A wheel arm on a tracked robot swings on this part, up to 33 degrees, thousands of times a day and in mud.
- Fixed pivot pin: 7.95 mm across, between two frame plates 16 mm apart.
- The arm is a pair of aluminium plates, each 2.5 mm thick with an 11 mm hole. Their inner faces must stay 10 mm apart, and they must not rub on the frame.
- Force on the pivot: up to 1,000 N, when one side of the laden robot stands on a single wheel with the arm on its stop.
- Nobody will grease it on a schedule.
- Needed: 2,400 a year.

Aluminium plates turning on a steel pin would soon wear oval, so a bronze bush swings with the arm and takes the rubbing. The bore is reamed to 8 mm for the 7.95 pin.

The bush is 15.8 mm long in the 16 mm frame, so it floats by 0.2. The arm's plates end 15 mm apart outside, and the bush stands 0.4 mm proud of each. It therefore meets the frame first, and the aluminium never does.

A collar, 14 mm across and 10 wide, sits between the plates and sets their distance. The ends are 10.95 mm to enter the 11 mm holes, with 0.3 mm chamfers.

At 1,000 N the pressure is 1,000 / (8 x 15.8) = 8 MPa. Phosphor bronze stands that at slow swinging without regular grease. It is turned from 15 mm bar.

The part in build123d (millimetres):

```python
"""Pivot bush."""

import math
from build123d import *

arm_gap = 10
plate_gap = 16
pin_d = 8
pin_play = 0.05
groove_d = 5.8
groove_w = 2.15
bush_d, bush_collar, bush_l = 11, 14, plate_gap - 0.2


def outline(corners):
    """A face through corners (x, y) or (x, y, radius)."""
    points, arcs = [Vector(c[0], c[1]) for c in corners], []
    for i, (corner, p) in enumerate(zip(corners, points)):
        r = corner[2] if len(corner) > 2 else 0
        back, ahead = (points[i - 1] - p).normalized(), (points[(i + 1) % len(points)] - p).normalized()
        half = math.radians(back.get_angle(ahead)) / 2
        reach = r / math.tan(half)
        arcs.append((p + back * reach, p + (back + ahead).normalized() * (r / math.sin(half) - r), p + ahead * reach) if r else (p,))
    edges = []
    for arc, after in zip(arcs, arcs[1:] + arcs[:1]):
        if len(arc) == 3:
            edges.append(Edge.make_three_point_arc(*arc))
        edges.append(Edge.make_line(arc[-1], after[0]))
    face = Face(Wire(edges))
    return face if face.normal_at().Z > 0 else -face


def turned(profile):
    """A round piece about Z from its half section (radius, z)."""
    with BuildPart() as piece:
        with BuildSketch(Plane.XZ):
            add(outline(profile))
        revolve(axis=Axis.Z)
    return piece.part


def band(d, z0, z1, c0=0.0, c1=0.0):
    """One diameter of a half section from z0 to z1, chamfered at either end; a negative chamfer opens a bore."""
    way = math.copysign(1, z1 - z0)
    start = [(d / 2 - c0, z0), (d / 2, z0 + way * abs(c0))] if c0 else [(d / 2, z0)]
    end = [(d / 2, z1 - way * abs(c1)), (d / 2 - c1, z1)] if c1 else [(d / 2, z1)]
    return start + end


edge_break = 0.3
d = bush_d - pin_play
length = bush_l
bore = pin_d
collar = bush_collar
groove = False

a, b, g = length / 2, arm_gap / 2, groove_w / 2
if collar:
    outside = band(d, -a, -b, edge_break) + band(collar, -b, b) + band(d, b, a, 0, edge_break)
elif groove:
    outside = band(d, -a, -g, edge_break) + band(groove_d, -g, g) + band(d, g, a, 0, edge_break)
else:
    outside = band(d, -a, a, edge_break, edge_break)

result = turned(outside + band(bore, a, -a))
```
